- Houses one start button at the side of a bench machine, pressed by hand at every cycle.
- Datum: centre of the box's underside.
- Bracket below, 2 thick: M3 screws come up at ±18.5 across and ±38.5 along.
- A cable bush stands on the bracket 4 off centre, 15 wide and 6.4 high.
- Button: for a 16 mm hole, on a panel about 2 thick. It reaches 33 behind the panel's front, with its tabs. Its nut is 18 across flats.
- A loose plate closes the front end, with M3 screws at ±18.5, height 18.
- Glue and knocks are likely.
- 150 a year.

At 150 a year a mould for one small box doesn't pay, and it has to stand knocks, so it is milled from a block of 6061.

The button sets the height. It reaches 33 mm down, so a 40 mm box leaves 7 mm between its tabs and the bracket. It sits 18 mm in front of the centre, clear of the cable bush.

The box is 46 x 86 mm outside. The room is cut from below, 38 mm deep, and leaves a 2 mm top for the button and 2.5 mm walls. Its corners have 5.5 mm radii, as a cutter that reaches 38 mm must be stout. The metal left in the four corners takes the M3 threads: 8 mm deep from below, 5 deep in the front end. Behind the end plate there is an 18 mm port.

CAD program (build123d, mm):

```python
"""Start box."""

from build123d import *

FRONT = (0, -1, 0)
UP = (0, 0, 1)
DOWN = (0, 0, -1)
SIDES = (-1, 1)
PITCH = {2.5: 0.45, 3: 0.5, 4: 0.7, 5: 0.8, 6: 1, 8: 1.25, 20: 1.5}  # ISO metric; M20 fine
SHEET = 2
BOX_W, BOX_L, BOX_H, BOX_WALL, BOX_BOSS = 46, 86, 40, 2.5, 4.5
BOX_SCREWS = [(sx * (BOX_W / 2 - BOX_BOSS), sy * (BOX_L / 2 - BOX_BOSS)) for sx in SIDES for sy in SIDES]
START_Y = -18
BUTTON_HOLE = 16.2
BOX_END_Z, BOX_PORT = 18, 18  # height of the end plate's screws and of the port; the port's diameter
BOX_END_SCREWS = [(s * (BOX_W / 2 - BOX_BOSS), BOX_END_Z) for s in SIDES]


def spot(at, way, x=None):
    """A place whose z points along way."""
    return Plane(at, x_dir=x, z_dir=way).location


def drill(points, face, d, depth=None):
    """Holes from points on a face that looks along face."""
    with Locations(*[spot(p, face) for p in points]):
        if depth:
            Cylinder(d / 2, depth, align=(Align.CENTER, Align.CENTER, Align.MAX), mode=Mode.SUBTRACT)
        else:
            Hole(d / 2)


def tap(points, face, m, depth):
    """Blind threads, drilled three pitches deeper."""
    drill(points, face, m, depth)
    drill(points, face, round(m - PITCH[m], 2), depth + 3 * PITCH[m])


buttons = [START_Y]

with BuildPart() as box:
    with BuildSketch():
        RectangleRounded(BOX_W, BOX_L, 2)
    extrude(amount=BOX_H)
    with BuildSketch() as room:
        Rectangle(BOX_W - 2 * BOX_WALL, BOX_L - 4 * BOX_BOSS)
        Rectangle(BOX_W - 4 * BOX_BOSS, BOX_L - 2 * BOX_WALL)
        fillet(room.vertices().filter_by(lambda v: abs(v.X) > BOX_W / 2 - 2 * BOX_WALL or abs(v.Y) > BOX_L / 2 - 2 * BOX_WALL), 5.5)
    extrude(amount=BOX_H - SHEET, mode=Mode.SUBTRACT)
    tap([(*p, 0) for p in BOX_SCREWS], DOWN, 3, 8)
    drill([(0, y, BOX_H) for y in buttons], UP, BUTTON_HOLE, SHEET)  # 16 mm panel buttons
    tap([(x, -BOX_L / 2, z) for x, z in BOX_END_SCREWS], FRONT, 3, 5)
    drill([(0, -BOX_L / 2, BOX_END_Z)], FRONT, BOX_PORT, BOX_WALL)

result = box.part
```
